To read the motor's angle in a small robot joint, a ring magnet of 16 x 12 x 3 mm must turn with the steel motor shaft at up to 5,960 rpm, held wholly beyond the shaft's rear end, at z = -3 to 0 mm, so that the steel doesn't draw off its field. The shaft's end, at z = 0, is 9.98 mm outside and 8.2 mm inside, with a slow cable tube of 7.47 mm running on through it; around the magnet is a circuit board with a 17 mm hole, and a fixed plate begins at z = 3.5. Some 1,500 carriers are wanted a year.

The carrier must not lead the field into the shaft, which rules out magnetic steel. Aluminium 6061-T6 is non-magnetic, light at the end of a fast shaft and quick to turn; two chuckings make the part.

It is 6 mm long. The front half has a 10.03 mm bore that goes 3 mm over the shaft for bonding. The rear half narrows to 8.2 mm, and this step stops on the shaft's end, so the magnet's place along the axis needs no setting. The tube still passes with 0.365 mm all round.

The magnet sits on an 11.95 mm seat, with 0.05 mm for adhesive, against a 15 mm flange level with the shaft's end. Aluminium grows more than the magnet as it warms, so the adhesive is an epoxy cured at 60 °C, lest the hub burst the ring when hot. The flange is smaller than the magnet, so the hub also passes the board's 17 mm hole. Its front end stops at z = 3, 0.5 mm from the fixed plate. Chamfers of 0.3 mm lead the magnet and the shaft in.

The model, in build123d:

```python
"""Encoder hub. Stops on the shaft's end, and carries the ring magnet beyond it, clear of the steel.
Here z = 0 is the hub's rear end, and the shaft's end, the brief's z = 0, is at z = 3."""

import math
from build123d import *

LEAD = 0.3
SLIP, BOND = 0.03, 0.05  # play of plain pilots and of bonded seats
BEARING_BORE = 10
SHAFT_BORE = 8.2
YOKE_BORE = BEARING_BORE + SLIP
TRACK_BORE = 12
TRACK_T = 3
HUB_L, HUB_FLANGE_D = 6, 15


def half_section(*corners):
    """The sketch of a round piece, from its corners as (diameter, z)."""
    return Plane.XZ * Face(Wire.make_polygon([(d / 2, z) for d, z in corners]))


def rims(piece, *corners):
    """A piece's edges that run round its axis at (diameter, z)."""
    round_edges = [e for e in piece.edges().filter_by(GeomType.CIRCLE) if math.hypot(e.arc_center.X, e.arc_center.Y) < 1e-4]
    return [e for e in round_edges for d, z in corners if abs(2 * e.radius - d) < 1e-4 and abs(e.arc_center.Z - z) < 1e-4]


with BuildPart() as hub:
    seat = TRACK_BORE - BOND
    revolve(half_section(
        (SHAFT_BORE, 0), (seat, 0), (seat, TRACK_T), (HUB_FLANGE_D, TRACK_T), (HUB_FLANGE_D, HUB_L), (YOKE_BORE, HUB_L),
        (YOKE_BORE, TRACK_T), (SHAFT_BORE, TRACK_T)), Axis.Z)
    chamfer(rims(hub, (seat, 0), (YOKE_BORE, HUB_L)), LEAD)

result = hub.part
```
